One hidden member must hold up the head end of the bench on a steel lifter ornament, and also tie the rack to it.

Distances run back from the front of the figure's post, heights from the shelf. The bench's underside is 62 mm up and reaches from 19 to 79 mm back, with a 12 mm wide tongue running on forward over the post to 7 mm. The rack's foot is a flat strip with its top 3 mm up, 14 mm wide, centred at 124 mm. The lifter's head hangs between 91 and 122 mm back, with its lowest point 57 mm up. The barbell's weight comes down on the bench at 59 mm.

With the bench held, a 50 N push on the rack's top can bring 5.6 Nm to the member's lower end. It must not stay bent. 60 a year.

A straight rod at 45° does both jobs. It rises 59 mm from the strip and comes forward by the same amount, so it meets the bench 65 mm back, close behind the barbell's line. Under the head it is no more than 36 mm up on its axis, well clear.

The rod is 6 mm S355, 83.4 mm long on its axis. At 5.6 Nm on 21.2 mm³ the stress is 264 MPa, which S235 would not survive unbent. A 5 mm rod would reach about 456 MPa, too much even for S355.

Both ends are mitred at 45° and are parallel, so one saw setting cuts both. Each lies flat on its neighbour as an oval 6 x 8.5 mm, about 40 mm², which sets the angle during welding. The oval fits within the 14 mm strip with room for a fillet. The rod is tumbled after sawing.

CAD program (CadQuery, mm):

```python
"""Strut, drawn upright: z runs along its axis from the middle of the lower mitre.

In the figure that point is 124 mm back and 3 mm up, and the rod leans 45 degrees forward with its +x side underneath.
"""

import math
import cadquery as cq

BASE_T = 2
POST_H = 60
BENCH_Z = BASE_T + POST_H
ROD_D = 6  # bar and rack
CROSS_T = 3
STRUT_LEAN = 45  # the strut's mitres lie flat on the cross member and under the bench
STRUT_L = (BENCH_Z - CROSS_T) / math.cos(math.radians(STRUT_LEAN))
d = ROD_D
length = STRUT_L
start = STRUT_LEAN
end = STRUT_LEAN

# side view between the two mitres, wider than the rod
start_rise = d * math.tan(math.radians(start))
end_rise = d * math.tan(math.radians(end))
mitres = (
    cq.Workplane("XZ")
    .polyline([
        (-d, -start_rise),
        (d, start_rise),
        (d, length + end_rise),
        (-d, length - end_rise),
    ])
    .close()
    .extrude(d, both=True)
)

rod = (
    cq.Workplane("XY", origin=(0, 0, -d))
    .circle(d / 2)
    .extrude(length + 2 * d)
    .intersect(mitres)
)

result = rod
```
